This nut clamps the flared end of a PFA air tube, 6.35 mm outside and 4 mm inside, on the supply fitting of an acid pump that may contain no metal. Heights count from the fitting's collar: its 1/2-20 UNF thread is full from 3 to 9 mm, and the tube, 8.7 mm wide over the fitting's nose, narrows at 45° from 18.0 mm height to its own 6.35 mm at 19.1 mm. The air is at 5 bar at most, the nut is tightened by hand and again later as the tube creeps, and acid and ammonia fumes surround it; a plug 9.8 mm from the axis reaches 2 mm high, an elbow 14.3 mm from the axis stands from 3 to 22 mm, and 300 nuts are needed a year.

What seals here is the tube's flare, so the nut needs a cone that fits it and some travel left for tightening again. Inside, a 45° cone lies on the flare and ends in a 6.65 mm hole, 0.3 mm wider than the tube. The air pushes the tube off with 31.7 mm² × 0.5 MPa = 16 N, which is little for the cone.

The nut's foot stays 1.5 mm above the collar, so tightening goes into the flare and can follow its creep by that much.

At 19 mm across, the nut passes the plug by 0.3 mm and the elbow by 4.8 mm. Six flutes, 1.6 mm deep, give the fingers a grip and leave 1.55 mm of wall outside the thread. They stop 4 mm above the foot, where a plain band keeps the open end from spreading.

I choose PVDF, which stands the fumes and holds a thread more stiffly than PTFE. At 300 a year a mould with an unscrewing core wouldn't pay, so the nut is turned from bar and the flutes are milled.

CAD program (OpenSCAD, mm):

```openscad
// Supply nut.

$fn = 96;
eps = 0.01;

play = 0.3;
edge = 0.5;

// Air flare
flare_od = 6.35;
flare_bore = 4;
thread_d = 12.7;
thread_pitch = 1.27;
thread_l = 10;
nose_l = 7.5;
nut_l = 20;

// Supply grip
grip_d = 19;
flutes = 6;
flute_d = 6;
flute_circle = 21.8;

nut_gap = 1.5;
nut_band = 4;

// The tap drill.
core = round((thread_d - thread_pitch) * 10) / 10;

// The point at radius r of the cone that the nut presses on, from the fitting's collar.
function flare_cone(r) =
    [r, thread_l + nose_l + 0.7 * (flare_od - flare_bore) + flare_od / 2 - r];

// Outline inside a flare nut, from the end of its thread to the tube's hole.
function nut_room() =
    let (r = core / 2, hole = (flare_od + play) / 2)
    [
        [r, thread_l + 2],
        flare_cone(r),
        flare_cone(hole),
        [hole, nut_gap + nut_l + eps]
    ];

// A cylinder whose top edge is broken.
module drum(d, z0, z1) {
    rotate_extrude()
        polygon([
            [0, z0],
            [d / 2, z0],
            [d / 2, z1 - edge],
            [d / 2 - edge, z1],
            [0, z1]
        ]);
}

module room() {
    r = thread_d / 2;
    rotate_extrude()
        polygon(concat(
            [[0, nut_gap - eps], [r, nut_gap - eps], [r, thread_l + 2]],
            nut_room(),
            [[0, nut_gap + nut_l + eps]]
        ));
}

module flute() {
    translate([0, 0, nut_gap + nut_band])
        cylinder(d = flute_d, h = nut_l);
}

module nut() {
    difference() {
        drum(grip_d, nut_gap, nut_gap + nut_l);
        room();
        for (i = [0 : flutes - 1])
            rotate([0, 0, i * 360 / flutes])
                translate([flute_circle / 2, 0, 0])
                    flute();
    }
}

nut();
```
